Design the part that closes the rear of our blower's motor and carries the rear bearing. Rotor and stator are only 0.5 mm apart, so the bearing must be true to the frame. z runs back from the frame's end.

- Frame: 190.5 mm bore, 202 mm outside; four M8 rods on 218 mm at 45°. Each rod runs between two ribs of the frame, which reach 117 mm from the axis and end at z 0, so that your part can bear on them.
- Bearing: 62 × 16 mm, z 9 to 25. It slides as the machine warms up. A wave washer, 2 mm high, pushes it forward with 180 N.
- Shaft: 28 mm behind the bearing. A V-ring on it seals against your rear face at z 31.
- Fan: starts at z 39.
- Fan cover: 254 mm inside, with four M5 screws from outside at z 7, at top, bottom and sides.

Cooling air flows forward between frame and cover, yet a 12 mm test finger must not reach the fan. The rotor weighs under 200 N. Yearly need: 3,000.

Everything here hangs on one alignment: bearing seat to frame. The 190.44 mm spigot and the 62 mm seat are turned in one chucking, so they share an axis. The part is die cast in A380, with a 4 mm plate and eight ribs that carry the bearing's load outward.

The seat ends in a floor at z 27, which leaves the 2 mm for the wave washer behind the bearing. The hole in the floor is 30 mm, 1 mm clear of the shaft, and the hub's rear face at z 31 is the V-ring's track.

Four ears, 8 mm thick, take the rods. Four lugs reach out to 253.8 mm, where they centre the fan cover and hold its screws.

Between frame and cover the air has a slot of 127 − 101 = 26 mm, which would let the test finger in. A ring from 112 to 116 mm radius divides it into two slots of 11 mm.

The model, in build123d:

```python
"""End shield."""

from collections import namedtuple
from math import cos, radians, sin, sqrt, tan
from build123d import *

WALL = 4
DRAFT = 1.5
STOCK = 0.6
PITCH = {5: 0.8, 6: 1, 8: 1.25, 10: 1.5, 20: 1.5}
CLEAR = {5: 5.5, 6: 6.6, 8: 9}
GASKET_SET = 1.2
AXIS_H, STAGE2_Y, BACK = 200, 56, 51
STAGE1_Y = STAGE2_Y + 2 * BACK
IMPELLER_R = 162
IMPELLER_HALF = 25
GAP = 0.4
CHANNEL_R = 150
LAND_R, LAND, SPIGOT_R, SPIGOT_L, PLAY, RIM_PLAY = 116.5, IMPELLER_HALF + GAP, 180, 3, 0.03, 0.06
FRONT_LAND = LAND + 0.1
JOINT, FLANGE_BACK = LAND + SPIGOT_L, 21
BOLTS, BOLT_R, LUG_TOP, REAR_BOSS = 7, 189, 36, 17
STEP = 360 / BOLTS
STRIPPER1, STRIPPER2 = 270, 270 - STEP
SEAL_R = 26
THROAT_R = 23
BOSS_Z = 16.5
SEAL_FLOOR = 24
FRONT_SEAL_Z = 18.5
HUB_SPIGOT = 8
HUB_GROOVE = (2.1, 1.15)
HUB_RING_Z = BACK + 3.5
BEARING_R = 31
BEARING_W = 16
BEARING_Z = 26
PAD_ANGLE, PAD_R, PAD_TOP, PAD_THREAD = STRIPPER2 - 180, 120, 56, 16
CAP_SEAT = 45
CAP_R = 48
CAP_T = 6
CAP_SCREW_R = 41
CAP_NIP = 0.25
CAP_SPIGOT = CAP_SEAT + CAP_NIP - BEARING_Z - BEARING_W
RING_R = 213
RING_FACE = 25
COWL_W = 99
COWL_LEAVES = (156, 229)
COWL_SCREW_S = 26
COWL_SCREW_Z = 13
COWL_SEAT_T = 8
COWL_Z = 2 * BACK + RING_FACE - COWL_W
CASING_L = 182
CASING_END = 5
TIE_R = 41
TIE_ANGLE = 18
PILOT_H = 4
OUTLET_X, OUTLET_DROP, OUTLET_Z, OUTLET_T, ADAPTER_T = -210, 36, -8, 7, 14
FLANGE_T = 6
INLET_Z = -64
NECK_BEND = 46
NECK_L = 138
NECK_FLANGE = 9
ADAPTER_TOP, NECK_TOP = ADAPTER_T + PILOT_H, NECK_L + PILOT_H
FRAME_Y = 206
FRAME_L = 215
FRAME_R = 101
FIN_R = 123
DECK = 108
MOTOR_TIE_R = 109
RELIEF_R = 95.25
SHIELD_Y, MOTOR_SEAT = FRAME_Y + FRAME_L, STAGE1_Y - FRAME_Y
SHIELD_EAR = 8
SHIELD_FLOOR = 27
SHIELD_HOLE = 30
HOOD_R = 128
HOOD_T = 1
HOOD_SCREW_Y = 428
SHIELD_R, SHIELD_LUG = HOOD_R - HOOD_T - 0.1, 12
BOX_Y = 299
BOX_W = 114
BOX_H = 50
LID_SCREW = 49
GLAND_Y = 25
GLAND_Z = 32
GLAND_X = BOX_W / 2 - 1
BOARD_Y = 10
BOARD_Z = 10
STUD_PITCH = 22
EARTH = (-38, -36, 16)
BOX_FEET = [(x, y) for x in (-24, 24) for y in (-28, 44)]
BASE_H = 29
FOOT_X = 100
FOOT_YS = (192, 214)
SOLE_T = 6.5
PROP_Y = 325
SOLE = AXIS_H - BASE_H
FEET = [(i * FOOT_X, y) for i in (-1, 1) for y in FOOT_YS]


def polar(r, angle, z=0):
    return Vector(r * cos(radians(angle)), r * sin(radians(angle)), z)


def circle_of(r, start, count, z):
    return [polar(r, start + k * 360 / count, z) for k in range(count)]


INLET = polar(CHANNEL_R, STRIPPER1 + STEP / 2)
COWL_SEATS = [Rot(Z=a) * Pos(RING_R, way * COWL_SCREW_S) for a, way in zip(COWL_LEAVES, (1, -1))]
Holes = namedtuple("Holes", "name at out d depth kind")
UP, DOWN, SQUARE = (0, 0, 1), (0, 0, -1), ((1, 1), (-1, 1), (-1, -1), (1, -1))
HOLES = {
    "front cover": [Holes("rim screws", circle_of(BOLT_R, STRIPPER1, BOLTS, LUG_TOP), UP, CLEAR[6], LUG_TOP - JOINT, "drill"),
                    Holes("cap screws", circle_of(CAP_SCREW_R, PAD_ANGLE, 4, CAP_SEAT), UP, 6, 12, "blind"),
                    Holes("mounting pads", circle_of(PAD_R, PAD_ANGLE, 3, PAD_TOP), UP, 10, PAD_THREAD, "blind")],
    "middle housing": [Holes("rim screws", circle_of(BOLT_R, STRIPPER1, BOLTS, JOINT), UP, CLEAR[6], JOINT - FLANGE_BACK, "drill"),
                       Holes("adapter screws", [(OUTLET_X, p.X - OUTLET_DROP, OUTLET_Z - p.Y) for p in circle_of(TIE_R, -TIE_ANGLE, 2, 0)], (-1, 0, 0), CLEAR[6], OUTLET_T, "drill"),
                       *[Holes("cowl screw", [seat.position + (0, 0, RING_FACE - COWL_SCREW_Z)], polar(1, a), 5, COWL_SEAT_T, "tap") for seat, a in zip(COWL_SEATS, COWL_LEAVES)]],
    "middle cover": [Holes("rim screws", circle_of(BOLT_R, STRIPPER1, BOLTS, BACK), UP, CLEAR[6], BACK - JOINT, "drill"),
                     *[Holes("cowl screw", [seat.position + (0, 0, COWL_Z + COWL_SCREW_Z)], polar(1, a), 5, COWL_SEAT_T, "tap") for seat, a in zip(COWL_SEATS, COWL_LEAVES)]],
    "rear housing": [Holes("rim screws", circle_of(BOLT_R, STRIPPER1, BOLTS, JOINT), UP, 6, JOINT - REAR_BOSS, "tap"),
                     Holes("motor rods", circle_of(MOTOR_TIE_R, 45, 4, MOTOR_SEAT), DOWN, 8, 17, "blind"),
                     Holes("neck screws", [INLET + p for p in circle_of(TIE_R, TIE_ANGLE, 2, INLET_Z)], DOWN, 8, 12.5, "blind"),
                     Holes("foot screws", [(x, -SOLE, STAGE1_Y - y) for x, y in FEET], (0, -1, 0), CLEAR[8], SOLE_T, "drill")],
    "bearing cap": [Holes("cap screws", circle_of(CAP_SCREW_R, PAD_ANGLE, 4, CAP_T), UP, CLEAR[6], CAP_T, "drill")],
    "motor frame": [Holes("eye bolt", [(0, -DECK, 16)], (0, -1, 0), 8, 15, "tap"),
                    Holes("box screws", [(x, -DECK, BOX_Y - FRAME_Y + y) for x, y in BOX_FEET], (0, -1, 0), 5, 11.5, "blind"),
                    Holes("earth screw", [(-24, -DECK, 170)], (0, -1, 0), 5, 10, "blind"),
                    Holes("prop screw", [(0, FIN_R, PROP_Y - FRAME_Y)], (0, 1, 0), 8, 16, "blind")],
    "end shield": [Holes("motor rods", circle_of(MOTOR_TIE_R, 45, 4, SHIELD_EAR), UP, CLEAR[8], SHIELD_EAR, "drill"),
                   *[Holes("fan cover screw", [polar(HOOD_R - HOOD_T, a, HOOD_SCREW_Y - SHIELD_Y)], polar(1, a), 5, 11, "blind") for a in range(0, 360, 90)]],
    "terminal box": [Holes("lid screws", circle_of(LID_SCREW * sqrt(2), 45, 4, BOX_H), UP, 5, 13, "blind"),
                     Holes("box screws", [(x, y, WALL) for x, y in BOX_FEET], UP, CLEAR[5], WALL + GASKET_SET, "drill"),
                     Holes("board screws", [(0, BOARD_Y + y * STUD_PITCH / 2, BOARD_Z) for y in (-1, 1)], UP, 5, BOARD_Z, "tap"),
                     Holes("earth screw", [EARTH], UP, 5, 10, "blind")],
    "adapter": [Holes("adapter screws", circle_of(TIE_R, -TIE_ANGLE, 2, ADAPTER_TOP), UP, CLEAR[6], ADAPTER_TOP, "drill"),
                Holes("counterbores", circle_of(TIE_R, -TIE_ANGLE, 2, ADAPTER_TOP), UP, 11, 10, "flat"),
                Holes("tie screws", circle_of(TIE_R, TIE_ANGLE, 2, ADAPTER_TOP), UP, 6, ADAPTER_TOP, "tap")],
    "neck": [Holes("neck screws", circle_of(TIE_R, 0, 2, 0), DOWN, CLEAR[8], NECK_FLANGE, "drill"),
             Holes("tie screws", [(2 * NECK_BEND + x, 0, NECK_TOP) for x in (TIE_R, -TIE_R)], UP, 6, 16, "blind")],
    "outlet casing": [Holes("tie screws", circle_of(TIE_R, TIE_ANGLE, 2, CASING_L), UP, CLEAR[6], CASING_END, "drill")],
    "inlet casing": [Holes("tie screws", circle_of(TIE_R, -TIE_ANGLE, 2, CASING_L), UP, CLEAR[6], CASING_END, "drill")],
    "port flange": [Holes("tie screws", circle_of(TIE_R, 0, 2, 0), DOWN, CLEAR[6], FLANGE_T, "drill")],
    "shaft": [Holes("end screw", [(0, 0, 0)], DOWN, 10, 23, "blind")],
}
ENTRIES = [(GLAND_X, y, GLAND_Z) for y in (GLAND_Y, -GLAND_Y)]
HOLES["terminal box"] += [Holes("gland seats", [(x + 1, y, z) for x, y, z in ENTRIES], (1, 0, 0), 28, 1, "flat"), Holes("cable entries", ENTRIES, (1, 0, 0), 20, 9, "tap")]
COVER_JOINT = [(LAND_R, 24), (LAND_R, FRONT_LAND), (SPIGOT_R - RIM_PLAY, FRONT_LAND), (SPIGOT_R - RIM_PLAY, JOINT), (218, JOINT), (218, 24)]
HOUSING_BORE = [(LAND_R, 31), (LAND_R, -LAND), (IMPELLER_R + GAP, -LAND), (IMPELLER_R + GAP, LAND), (SPIGOT_R, LAND), (SPIGOT_R, JOINT), (230, JOINT), (230, 31)]
SEAL_SEAT = [(0, 1 - BOSS_Z), (SEAL_R + 0.8, 1 - BOSS_Z), (SEAL_R, -1 - BOSS_Z), (SEAL_R, -SEAL_FLOOR), (0, -SEAL_FLOOR)]
THROAT = [(0, -70), (THROAT_R, -70), (THROAT_R, 60), (0, 60)]
TURNED = {
    "front cover": [THROAT, COVER_JOINT, [(0, 47), (CAP_R + 0.8, 47), (CAP_R + 0.8, CAP_SEAT), (BEARING_R, CAP_SEAT), (BEARING_R, BEARING_Z),
                                          (SEAL_R + 0.4, BEARING_Z), (SEAL_R, BEARING_Z - 1), (SEAL_R, FRONT_SEAL_Z), (0, FRONT_SEAL_Z)]],
    "middle housing": [THROAT, HOUSING_BORE, SEAL_SEAT, [(0, -53), (215, -53), (215, -BACK), (SEAL_R + 0.6, -BACK), (SEAL_R, 1.5 - BACK), (SEAL_R, HUB_SPIGOT + 1 - BACK), (0, HUB_SPIGOT + 1 - BACK)]],
    "middle cover": [THROAT, COVER_JOINT, [(SEAL_R - 1, BACK + HUB_SPIGOT + 1), (215, BACK + HUB_SPIGOT + 1), (215, BACK), (SEAL_R - PLAY, BACK), (SEAL_R - PLAY, BACK + HUB_SPIGOT - 1)],
                     [(SEAL_R + x * HUB_GROOVE[1], HUB_RING_Z + z * HUB_GROOVE[0] / 2) for x, z in SQUARE]],
    "rear housing": [THROAT, HOUSING_BORE, SEAL_SEAT, [(RELIEF_R - PLAY, MOTOR_SEAT - 5), (118, MOTOR_SEAT - 5), (118, MOTOR_SEAT), (RELIEF_R - PLAY, MOTOR_SEAT)]],
}


def outline(points):
    """A face through (x, y) corners; a third number rounds that corner."""
    with BuildSketch() as s:
        Polygon(*[p[:2] for p in points], align=None)
        for p in points:
            if len(p) > 2:
                fillet(s.vertices().sort_by_distance((*p[:2], 0))[0], p[2])
    return s.sketch


def turned(points):
    with BuildPart() as p:
        with BuildSketch(Plane.XZ):
            add(outline(points))
        revolve(axis=Axis.Z)
    return p.part


def drafted(sketch, root, tip, angle=DRAFT):
    """The sketch, drawn from z = root to z = tip and narrowing on the way."""
    neutral = Plane((0, 0, root), z_dir=(0, 0, tip - root))
    prisms = [Solid.extrude(Pos(Z=root) * face, (0, 0, tip - root)) for face in sketch.faces()]
    return Part(Compound([prism.draft(prism.faces().sort_by(Axis.Z)[1:-1], neutral, angle) for prism in prisms]).wrapped)


def around(angles):
    return Locations(*[Rot(Z=a) for a in angles])


def holes(sets):
    """The room that drills and taps leave."""
    tools = []
    for h in sets:
        points = [(0, 0.3), (h.d / 2, 0.3), (h.d / 2, -h.depth), (0, -h.depth - 0.3 * h.d * (h.kind == "point"))]
        if h.kind == "blind":
            core, floor = round(h.d - PITCH[h.d], 1) / 2, h.depth + 2 * PITCH[h.d]
            points[3:] = [(core, -h.depth), (core, -floor), (0, -floor - core * tan(radians(20)))]
        tools += [Plane(at, z_dir=h.out) * turned(points) for at in h.at]
    return tools


TURNED["bearing cap"] = [[(0, -5), (50, -5), (50, 0), (BEARING_R - PLAY, 0), (BEARING_R - PLAY, -CAP_SPIGOT), (0, -CAP_SPIGOT)]]


def end_shield_casting():
    floor = SHIELD_FLOOR - STOCK
    with BuildPart() as p:
        add(turned([(14.2, floor), (BEARING_R - 0.9, floor, 0.5), (BEARING_R - 0.3, 7), (91.5, 7, 3), (92, -SPIGOT_L), (RELIEF_R + 0.5, -SPIGOT_L), (RELIEF_R + 0.7, -STOCK), (FRAME_R, -STOCK),
                    (FRAME_R - 0.2, 3), (94, 11, 2), (36.5, 11, 2), (36, SHIELD_FLOOR + WALL, 3), (14.5, SHIELD_FLOOR + WALL)]))
        add(turned([(112, -STOCK), (116, -STOCK), (115.8, 3.5), (112.2, 3.5)]))  # keeps fingers from the fan
        with around(range(45, 360, 90)):
            add(drafted(outline([(96, -10), (MOTOR_TIE_R + 9, -9, 8), (MOTOR_TIE_R + 9, 9, 8), (96, 10)]), -STOCK, SHIELD_EAR))
        with around(range(0, 360, 90)):
            add(drafted(outline([(99, -4.6), (SHIELD_R + STOCK, -4.6), (SHIELD_R + STOCK, 4.6), (99, 4.6)]), -STOCK, SHIELD_LUG, 1))
        with around(range(0, 360, 45)):
            add(drafted(outline([(34, -1.8), (92, -1.8), (92, 1.8), (34, 1.8)]), 9, 17))
    return p.part


TURNED["end shield"] = [[(0, 0), (BEARING_R, 0), (BEARING_R, SHIELD_FLOOR), (SHIELD_HOLE / 2, SHIELD_FLOOR), (SHIELD_HOLE / 2, 40), (0, 40)],
                        [(RELIEF_R - PLAY, -5), (135, -5), (135, 20), (SHIELD_R, 20), (SHIELD_R, 0), (RELIEF_R - PLAY, 0)]]
casting = end_shield_casting()
name = "end shield"

with BuildPart() as p:
    add(casting)
    add([turned(cut) for cut in TURNED.get(name, [])] + holes(HOLES[name]), mode=Mode.SUBTRACT)

result = p.part
```
